This piece joins a tilting sensor pod to the post on which it is aimed by hand, up to 15° each way. From the middle of the tilt axis, the post is 30 mm wide; on its left the joint is clamped through a nylon shoulder washer (7 mm shank, 1 mm flange against the post), and on its right an 8 mm steel bush reaches out to 20 mm. A fixed 3 mm pin crosses 11 mm above the axis and has to end the travel. The sensor's seat is 18 mm in front, with M3 screws at ±25 mm, 27.5 mm up, and a plug at +41 mm on that line, which needs an opening of 14 × 10 mm; the housing's screw bosses end on the same plane at ±58 mm, 13 and 43 mm up. A push of 58 N may come 75 mm above the axis. Indoors, 1,200 a year.

The push turns the pod until it hits the pin, which then takes 58 × 75/11 = 395 N. Shared by two 3 mm cheeks on a 3 mm pin, that is 22 MPa of bearing pressure. So I fold a fork from 3 mm sheet, with a slot for the pin in each cheek.

The cheeks stand 32 mm apart, 1 mm clear of the post on each side. Only the left one is clamped; its 7 mm hole grips the nylon shank. The right one has an 8.2 mm hole and floats on the bush. If both were clamped, the bolt would have to bend the fork before it made any friction.

The slots are 3.8 mm wide, on an 11 mm radius. Allowing for the pin's play, they are cut for 12.9° to each side, and the stop comes at 15°.

In front, one flat web carries the sensor and the housing on 3.4 mm holes, so both share a plane. An opening lets the plug through. Galvanised sheet needs no coating inside the pod.

The part in build123d (millimetres):

```python
"""Pod bracket. A fork on the neck post: its left cheek is clamped between two nylon faces, its right one floats on the steel bush.

The origin lies 23 above the tilt axis; x runs to the right, y up and z to the front."""

import math
from build123d import *

SKIN = 1.5  # default sheet in bent(); this part's is POD_BRACKET_T
M3_CLEAR = 3.4
POD_Z = 1394  # height of the pod's widest line above the floor
PLAY = 0.2
APERTURE_Y = 4.5
POD_BOSSES = [(x, y) for x in (-58, 58) for y in (-10, 20)]
POD_WEB = 18
POD_BRACKET_T = 3
SENSOR_SCREW_X = 25
SENSOR_PLUG_X = 41
POST = (30, 20)
PIVOT_Z = 1371
STOP_R = 11
STOP_D = 3
POD_AIM = 15
WASHER_T = 1
BUSH_D = 8
STOP_SLOT = 3.8
FRICTION_BUSH_D = 7


def pair(dx, about=(0, 0)):
    return [(about[0] - dx, about[1]), (about[0] + dx, about[1])]


def bent(points, t=SKIN, radii=None):
    """Section of a bent sheet. The points run along one skin, the metal lies to their left, and radii are the inside ones."""
    points = [Vector(p) for p in points]
    ways = [(b - a).normalized() for a, b in zip(points, points[1:])]
    lefts = [Vector(-w.Y, w.X) for w in ways]
    with BuildSketch() as section:
        with BuildLine():
            for depth in (0, t):
                last = points[0] + lefts[0] * depth
                for k, radius in enumerate(radii or [t] * (len(points) - 2)):
                    hand = math.copysign(1, ways[k].cross(ways[k + 1]).Z)
                    reach = radius + t if hand > 0 else -radius
                    centre = points[k + 1] + (lefts[k] + lefts[k + 1]) * (reach / (1 + lefts[k].dot(lefts[k + 1])))
                    arc = [centre - n * (reach - depth) for n in (lefts[k], (lefts[k] + lefts[k + 1]).normalized(), lefts[k + 1])]
                    if (arc[0] - last).length > 1e-6:
                        Line(last, arc[0])
                    ThreePointArc(*arc)
                    last = arc[2]
                if (points[-1] + lefts[-1] * depth - last).length > 1e-6:
                    Line(last, points[-1] + lefts[-1] * depth)
            Line(points[0], points[0] + lefts[0] * t)
            Line(points[-1], points[-1] + lefts[-1] * t)
        make_face()
    return section.sketch


def drill(places, d, depth=None):
    """Holes in the piece under construction."""
    with Locations(*places):
        Hole(d / 2, depth)


t, pivot, cheek = POD_BRACKET_T, PIVOT_Z - POD_Z, POST[0] / 2 + WASHER_T
low, high = pivot - 4, pivot + STOP_R + 5
(_, boss_low), (boss_x, boss_high) = POD_BOSSES[0], POD_BOSSES[-1]
swing = POD_AIM - math.degrees((STOP_SLOT - STOP_D) / 2 / STOP_R)
with BuildPart() as bracket:
    fork = [(cheek + t, -9), (cheek + t, POD_WEB), (-cheek - t, POD_WEB), (-cheek - t, -9)]
    extrude(Plane.XZ.offset(-low) * bent(fork, t), amount=high - low, dir=(0, 1, 0))
    with BuildSketch(Plane.XY.offset(POD_WEB)):
        with Locations((0, high)):
            Rectangle(2 * (cheek - t - 1), t, align=(Align.CENTER, Align.MIN))
        with Locations((0, high + t)):
            Rectangle(2 * boss_x, boss_high - high - t, align=(Align.CENTER, Align.MIN))
        with Locations(*pair(boss_x, (0, (boss_low + boss_high) / 2))):
            SlotCenterToCenter(boss_high - boss_low, 12, rotation=90)
        with Locations((SENSOR_PLUG_X, APERTURE_Y)):
            RectangleRounded(14, 10, 1, mode=Mode.SUBTRACT)
    extrude(amount=-t)
    for x, hole in ((cheek, BUSH_D + PLAY), (-cheek - t, FRICTION_BUSH_D)):
        eye = Plane((x, pivot, 0), x_dir=(0, 1, 0), z_dir=(1, 0, 0))
        with BuildSketch(eye):
            Circle(7.5)
        extrude(amount=t)
        with BuildSketch(eye):
            Circle(hole / 2)
            with BuildLine(mode=Mode.PRIVATE) as path:
                CenterArc((0, 0), STOP_R, -swing, 2 * swing)
            SlotArc(path.wire(), STOP_SLOT)
        extrude(amount=t, mode=Mode.SUBTRACT)
    drill(POD_BOSSES + pair(SENSOR_SCREW_X, (0, APERTURE_Y)), M3_CLEAR)

result = bracket.part
```
